On a robot's brush holder, two clamp jaws are drawn together by a pair of M4 × 40 screws, and this piece, lying along the outside of one jaw, is what the screws pull against. The jaw's outer face is 50 mm long and 10 mm high, with clearance holes 40 mm apart at mid height. The screws start from a 6 mm bar beyond the other jaw; bar, jaws and brush take up 31.3 mm of their length with a 6 mm handle and 35.5 mm with a 9 mm one. Each screw pulls with up to 400 N, brushes are changed often, ink gets on everything, and 4,000 pieces a year are wanted.

The jaws have plain holes, so the threads must be here. One bar with both threads also saves the user from holding two loose nuts while changing a brush.

It is a 50 mm length of 10 × 6 mm 6061-T6 flat bar, sawn and tapped through with two M4 threads 40 mm apart. It matches the jaw in length and height and spreads the pull along it.

The 6 mm thickness follows from the screws. With a 9 mm handle they reach 4.5 mm into the thread, about six turns, which carries 400 N with ease. With a 6 mm handle they use the full thread and stand out 2.7 mm behind; so the holes go right through.

The holes lie 1 mm off the bar's middle, so the bar stands 1 mm above the jaw's top.

The part in CadQuery (millimetres):

```python
"""Tapped cheek."""

import cadquery as cq

CLAMP_LENGTH = 50
CLAMP_THICK = 10
CLAMP_SCREW_X = 20
CHEEK_THICK, CHEEK_HEIGHT, CHEEK_RISE = 6, 10, 1

hole = 4

result = (
    cq.Workplane("XY", origin=(0, 0, CHEEK_RISE - CHEEK_HEIGHT))
    .box(CLAMP_LENGTH, CHEEK_THICK, CHEEK_HEIGHT, centered=(True, False, False))
    .copyWorkplane(cq.Workplane("XZ", origin=(0, 0, -CLAMP_THICK / 2)))
    .pushPoints([(-CLAMP_SCREW_X, 0), (CLAMP_SCREW_X, 0)])
    .hole(hole)
)
```
